Design the piece that carries a motor's magnet ring on the end of a ball screw. Take heights from the upper face of the screw's thrust bearing, whose inner ring is 8 mm in the bore and 14 outside. The screw's journal is 8 mm, with a 2 mm wide key from 7 to 17 that stands 0.8 proud. An M8 x 1 lock nut, 13 across flats, presses down at 21 and must clamp the bearing through this part. The magnet ring has a 26 mm bore and runs from 5 to 23. The fixed housing round it has a floor at 2, with a 19 mm opening. Peak torque is 0.75 N m, in both directions, and the screw pulls down on the nut with up to 2.1 kN. We need four a year, for an exoskeleton's linear drives.

The nut's force has to pass straight through to the bearing, so the hub is solid from end to end, 21 mm long. Its nose is 12 mm across: it goes through the 19 mm opening and touches only the bearing's inner ring. At 3.5 mm a flange of 29 mm starts, which clears the floor by 1.5. Its upper face, at 5, sets the height of the magnet ring. The ring is bonded on a seat of 25.96 mm.

I turn it from 7075 bar, which is light and doesn't carry the magnets' field into the screw. The bore is reamed to 8 mm and the keyway is broached right through, 2 wide and 1 deep. At 0.75 N m the key pushes with 188 N, about 29 MPa on its flank, so aluminium is enough. The keyway leaves 1 mm of wall in the nose. That's thin, but no torque passes through the nose. It carries the clamping force and the screw's pull, and 2.1 kN on its 61 mm² add at most 35 MPa, which 7075 bears easily.

The model, in build123d:

```python
"""Screw hub. Z runs up the screw; the thrust bearing's upper face, the brief's zero, is at z = 63."""

from build123d import *

PLAY = 0.04  # comes off each spigot
LEAD_IN = 0.5
HUB_Z = 63
SMALL_STACK_Z = 70
LOCK_NUT_Z = 84
SMALL_MOTOR = dict(od=50, stack=14, ends=4, gap_d=35, bore=26, rim=1.6)  # frameless motor 50 x 14
JOURNAL_D = 8
LOW = (Align.CENTER, Align.CENTER, Align.MIN)
CUT = Mode.SUBTRACT


def posts(points, d, z0, z1, mode=Mode.ADD, on=Plane.XY):
    with Locations(*[on.location * Pos(x, y, min(z0, z1)) for x, y in points]):
        Cylinder(d / 2, abs(z1 - z0), align=LOW, mode=mode)


def holes(points, d, z0, z1, on=Plane.XY):
    posts(points, d, z0, z1, CUT, on)


def block(x0, x1, y0, y1, z0, z1, r=0, mode=Mode.ADD, on=Plane.XY):
    slab(outline([(x0, y0, r), (x1, y0, r), (x1, y1, r), (x0, y1, r)]), z0, z1, mode, on)


def slab(sketch, z0, z1, mode=Mode.ADD, on=Plane.XY):
    extrude(on.location * Pos(0, 0, min(z0, z1)) * sketch, abs(z1 - z0), dir=on.z_dir, mode=mode)


def nearest(sketch, x, y):
    return sketch.vertices().sort_by_distance((x, y, 0))[0]


def outline(corners):
    """A polygon; a third number rounds that corner."""
    with BuildSketch() as sketch:
        with BuildLine():
            Polyline(*[c[:2] for c in corners], close=True)
        make_face()
        for x, y, *r in corners:
            if r and r[0]:
                fillet(nearest(sketch, x, y), r[0])
    return sketch.sketch


def turned(profile, mode=Mode.ADD):
    """Revolves a closed row of (diameter, z) about Z."""
    revolve(Plane.XZ * outline([(d / 2, *rest) for d, *rest in profile]), Axis.Z, mode=mode)


C = LEAD_IN
CENTRE = [(0, 0)]
SCREW_HUB = [(0, HUB_Z), (12, HUB_Z), (12, SMALL_STACK_Z - 3.5), (29, SMALL_STACK_Z - 3.5), (29, SMALL_STACK_Z - 2), (SMALL_MOTOR["bore"] - PLAY, SMALL_STACK_Z - 2), (SMALL_MOTOR["bore"] - PLAY, LOCK_NUT_Z - C),
             (SMALL_MOTOR["bore"] - 1, LOCK_NUT_Z), (0, LOCK_NUT_Z)]

with BuildPart() as hub:
    turned(SCREW_HUB)
    holes(CENTRE, JOURNAL_D, HUB_Z, LOCK_NUT_Z)
    block(0, JOURNAL_D / 2 + 1, -1, 1, HUB_Z, LOCK_NUT_Z, mode=CUT)  # DIN 6885 keyway

result = hub.part
```
